Please design the body of the hand control that staff use to move a treatment machine from beside the patient. It carries a bought keypad, 38 x 170 mm and 2 thick, whose keys stand up from it. A round socket, 5.6 across and 14 long, points backward from the keypad, 68 below its middle. A 7 mm lead arrives from below.

When not in use it hangs in a wall holder: two upright cheeks, 52 apart and 8 thick, with level tops. Behind them is a back plate, and 33 in front of that plate a nib rises 6 above each cheek, so the handset has to be lifted out. It is used indoors, wiped with disinfectant and held in one hand for minutes. We need 150 a year.

At 150 a year a mould would not pay, so the body is printed in PETG, which is tough enough for a hand tool. It lies on its back on the printer and needs no supports: the recess and the pocket in its floor open upward, the lead's round 8 mm hole closes over itself, and the back's chamfers lean out at only 45 degrees.

The grip is 50 wide, which leaves 1 mm to each cheek, and 28 thick, inside the 33 between plate and nib. It narrows to 38 at the lower end for the hand. Near the top, shoulders widen it to 66, so 7 mm on each side rests on the cheeks. The overall length is 260.

A recess of 38.6 x 170.6, 2 deep, sets the keypad's sheet flush, with 0.3 of play all round. An 8 mm hole for the lead runs up from the lower end into a pocket 20 wide and 23 deep, which is sunk into the recess's floor from 77 to 117 above that end. With no more than a hole for the socket, the lead could not be plugged in: the socket would end 2 mm from the far wall of the lead's hole, and the back is closed. Nor would anything hold the lead against a pull. The pocket leaves 3 of wall at the back and 9 of room behind the socket, for an angled plug on the lead's bared cores. The plug is put on once the lead is through its hole, and plugged in before the keypad is laid down. A cable tie drawn tight round the lead's sheath in the pocket, too big for the 8 mm hole, takes the pull. The front and back edges are chamfered by 1.5, since square ones would press into the hand, and the four corners at the ends are rounded to 10.

CAD program (CadQuery, mm):

```python
"""Handset. It hangs by its shoulders on the cheeks of the holder.
It is drawn lying on its back: y runs up from its lower end, and z from its back to the keypad."""

import cadquery as cq

HANDSET_L = 260

HOOK_Y, HANDSET_W = (150, 235), 50

w = HANDSET_W / 2
part = (
    cq.Workplane("XY")
    .polyline([
        (-w + 6, 0), (w - 6, 0), (w, 110), (w, HOOK_Y[1]), (w + 8, HOOK_Y[1]), (w + 6, HANDSET_L),
        (-w - 6, HANDSET_L), (-w - 8, HOOK_Y[1]), (-w, HOOK_Y[1]), (-w, 110),
    ])
    .close()
    .extrude(28)
    .edges("|Z and (<Y or >Y)").fillet(10)
    .faces("|Z").edges().chamfer(1.5)  # front and back
)
part = part.cut(
    cq.Workplane("XY", origin=(0, 74.7, 26))
    .box(2 * 19.3, 245.3 - 74.7, 2, centered=(True, False, False))
)
# room for the lead's plug, and for the cable tie that holds the lead
part = part.cut(
    cq.Workplane("XY", origin=(0, 77, 3))
    .box(20, 40, 25, centered=(True, False, False))
)
part = part.cut(cq.Workplane("XZ", origin=(0, 0, 14)).circle(8 / 2).extrude(-80))

result = part
```
